- Protects three 2 mm motor leads where they pass through an aluminium frame wall. 20,000 a year.
- Window: 16 x 10 mm with 4 mm corner radii, milled square to a flat outer seat. The leads lie one above another across the 10 mm, on a 2.3 mm pitch.
- Wall: flat outside and round inside, 8.8 mm thick at the window's middle and 9.2 mm at its ends.
- Outside, a gasket surrounds the window with an opening 18.7 mm wide, whose nearest end is 6.5 mm from the window's middle.
- It goes in from outside by hand, and must stay while the leads are pulled through.
- The inside can only be reached through the frame's open end. About 100 °C.

The edge of a milled window would cut lead insulation, so the whole passage is lined. Silicone stands the heat and is soft enough to be pushed in.

The lining is 1.2 mm thick and leaves 13.6 x 7.6 mm. Three leads on a 2.3 mm pitch take 6.6 mm of that.

A 1.2 mm flange stops it on the outer seat. At 18.4 x 12.4 mm it just fits within the gasket's opening. At the inner end a barb stands 0.6 mm proud all round and tapers back at 30 degrees, so it folds on the way in and springs out behind the wall. Flange and barb are 9.3 mm apart, to clear the wall at its thickest, 9.2 mm.

The mould parts under the flange. The core stands on the flange's half and leaves the sleeve first, so the soft barb can fold inward and strip out of the other half without a slide.

CAD program (FreeCAD, mm):

```python
"""Lead grommet. It lines the lead window. Its flange stands on z = 0, and its barb springs out behind the frame's wall."""

import math

import FreeCAD as App
import Part
from FreeCAD import Vector

WINDOW = (16, 10)
WINDOW_R = 4
GROMMET_WALL, GROMMET_GRIP, GROMMET_BARB = 1.2, 9.3, 0.6


def window_outline(z, beyond):
    r = WINDOW_R + beyond
    x = WINDOW[0] / 2 - WINDOW_R
    y = WINDOW[1] / 2 - WINDOW_R
    corners = [(x, y, 0), (-x, y, 90), (-x, -y, 180), (x, -y, 270)]
    arcs = [Part.makeCircle(r, Vector(cx, cy, z), Vector(0, 0, 1), a, a + 90) for cx, cy, a in corners]
    edges = []
    for i, arc in enumerate(arcs):
        edges.append(Part.makeLine(arcs[i - 1].Vertexes[-1].Point, arc.Vertexes[0].Point))
        edges.append(arc)
    return Part.Wire(edges)


def extrude_outline(outline, height):
    return Part.Face(outline).extrude(Vector(0, 0, height))


flange = extrude_outline(window_outline(0, GROMMET_WALL), GROMMET_WALL)
sleeve = extrude_outline(window_outline(0, 0), -GROMMET_GRIP)
barb = Part.makeLoft(
    [
        window_outline(-GROMMET_GRIP - GROMMET_WALL, GROMMET_BARB - GROMMET_WALL * math.tan(math.radians(30))),
        window_outline(-GROMMET_GRIP, GROMMET_BARB),
    ],
    True,
    True,
)
bore = extrude_outline(window_outline(GROMMET_WALL, -GROMMET_WALL), -GROMMET_GRIP - 2 * GROMMET_WALL)

grommet = flange.multiFuse([sleeve, barb]).removeSplitter().cut(bore)

result = grommet
Part.show(result)
```
